Crew and rigging gear need a floor in the triangle between two beams of a barge platform, and this piece fills the outer end of one row. Two joists, 200 mm wide and 1,300 apart between centres, carry it. On the inside it meets a rectangular panel that ends 2,250 from the platform's centre line. On the outside is a beam's flange at 30° to that line: its edge is 3,783 from the line at 50 behind the front joist's centre, and 4,476 at 50 before the rear one's. Loads are 10 kN/m² all over, or 20 kN under a winch's foot. Spray and dropped shackles are normal. Four a year, for left and right.

The plate is 1,200 wide, so it lies 50 on each joist and leaves a 100 mm strip of joist bare before the next row, with room for both fillet welds. Its inner end is square. The outer end is cut at 30° to follow the flange, so it is 1,533 long at the front and 2,226 at the rear.

Clear span is 1.1 m. The winch's foot decides: 20 kN in the middle, spread over half a metre of plate, gives about 165 MPa at 20 mm thickness. A plate of 10 would see four times that and yield. The spread load gives only 23 MPa. It is S355, plasma cut and painted after welding, with grit in the paint, because smooth paint is slippery in spray. Cut without holes or bevels, the same piece turned over fits the other side.

CAD program (CadQuery, mm):

```python
"""Third deck plate. X = 0 is the platform's centre line; Y runs to the rear, from 5635 before the front joist's centre."""

import math
import cadquery as cq


def sin(degrees):
    return math.sin(math.radians(degrees))


def cos(degrees):
    return math.cos(math.radians(degrees))


def tan(degrees):
    return math.tan(math.radians(degrees))


CYLINDER_X, CYLINDER_Y = 7100, 10000  # the two rear cylinders
V_ANGLE = 30  # side beams against the centre line
VERTEX = 230  # the beams' centre lines meet this far inside a rear cylinder
VERTEX_X, VERTEX_Y = CYLINDER_X - VERTEX * cos(V_ANGLE), CYLINDER_Y - VERTEX * sin(V_ANGLE)
SEAT_Y = VERTEX_Y - VERTEX_X / tan(V_ANGLE)
FLOOR_W = 1000
BEAM_W = 1200
JOIST_PITCH = 1300
DECK_GAP = 100
PLATE_T = 20
DECK_REAR = VERTEX_Y - BEAM_W / 2
JOIST_Y = [DECK_REAR - FLOOR_W - DECK_GAP / 2 - k * JOIST_PITCH for k in range(5)]
STRIP_PITCH = 900
ROW_W = JOIST_PITCH - DECK_GAP
DECK_PANEL = 2.5 * STRIP_PITCH


def side_edge(y, across=BEAM_W / 2):
    return (y - SEAT_Y) * tan(V_ANGLE) - across / cos(V_ANGLE)


def row_y(row):
    """Middle of a row of deck plates; the first and the sixth are narrower."""
    return {1: DECK_REAR - FLOOR_W / 2, 6: JOIST_Y[4] - (DECK_GAP + FLOOR_W) / 2}.get(row) or JOIST_Y[row - 2] - JOIST_PITCH / 2


def deck_wing(row, start=DECK_PANEL):
    front, rear = row_y(row) - ROW_W / 2, row_y(row) + ROW_W / 2
    return (
        cq.Workplane("XY")
        .polyline([(start, front), (side_edge(front), front), (side_edge(rear), rear), (start, rear)])
        .close()
        .extrude(PLATE_T / 2, both=True)
    )


result = deck_wing(3)
```
